Two of these stand upright, left and right, as the fixed posts of a robot's telescoping mast. They are also the track on which the first moving frame rolls. Four a year.

Heights are from the post's lower end. Clamps with a 38.4 mm round bore hold it from 0 to 44.2 and from 585.8 to 630, where it ends flush. Each has two M4 screws that cross the post from front to rear, at 9.4 and 34.8, and at 595.2 and 620.6.

Steel ball bearings, 16 mm across and 5 wide, roll on the post's inward side in pairs, 60 degrees to either side of the inward direction. They travel from 82 to 501 and press with up to 650 N each. Chain pull adds 990 N downward from the upper clamp. Indoor dust.

The bearings need a smooth round surface along the whole travel, and drawn tube has that as it comes. I take 6061-T6 tube of 38.1 mm, which slides into the 38.4 mm clamps, sawn to 630 mm. The four 4.5 mm cross holes are drilled in a jig so that they meet the clamps' holes.

The two bearings' forces add up to 650 N outward. At the middle of the 542 mm free span that bends a 2.4 mm wall to 39 MPa, so bending alone would allow a thinner tube. I keep 2.4 mm because narrow steel rollers press on a small spot, where a thinner wall would bend inward more. They will also mark the surface: where a roller of 8 mm radius crosses the tube's 19 mm radius, 650 N gives a contact pressure of about 1400 MPa, and 6061-T6 starts to yield at about 1.6 x 276 = 440 MPa. A thicker wall would not change that. How deep the tracks grow, and whether the bearings must then be set against the post again, is to be tested.

The 990 N from the chain passes through two screws and four wall crossings: 990 / (4 x 4 x 2.4) = 26 MPa.

The part in CadQuery (millimetres):

```python
"""Fixed tube."""

import cadquery as cq

PLATE = 3.04
CLEAR = {3: 3.4, 4: 4.5, 5: 5.5, 6: 6.6}
DECK_Z = 127
TUBE_D = 38.1
TUBE_WALL = 2.4  # bears the steel guide rollers, 650 N each at most
BLOCK_H = 38.1
SANDWICH = BLOCK_H + 2 * PLATE
BUFFER_H = 6.35
BASE_BUFFER_H = 16
TIER = SANDWICH + BUFFER_H
PAD_T = 12
FOOT_Z = [DECK_Z + PAD_T] + [DECK_Z + PAD_T + SANDWICH + BASE_BUFFER_H + k * TIER for k in range(4)]  # heights above the floor at which the mast's frames begin; the first is this post's lower end
HEAD_TOP = 769
HEAD_Z = [HEAD_TOP - SANDWICH + k * TIER for k in range(4)]
TUBE_LENGTHS = [HEAD_Z[k] + SANDWICH - FOOT_Z[k] for k in (0, 1)]
CROSS_PITCH = 25.4


def cross_holes(length):
    return [z + s * CROSS_PITCH / 2 for z in (SANDWICH / 2, length - SANDWICH / 2) for s in (-1, 1)]


length = TUBE_LENGTHS[0]

holes = (
    cq.Workplane("XZ")
    .pushPoints([(0, z) for z in cross_holes(length)])
    .circle(CLEAR[4] / 2)
    .extrude(TUBE_D, both=True)
)

tube = (
    cq.Workplane("XY")
    .circle(TUBE_D / 2)
    .circle(TUBE_D / 2 - TUBE_WALL)
    .extrude(length)
    .cut(holes)
)

result = tube
```
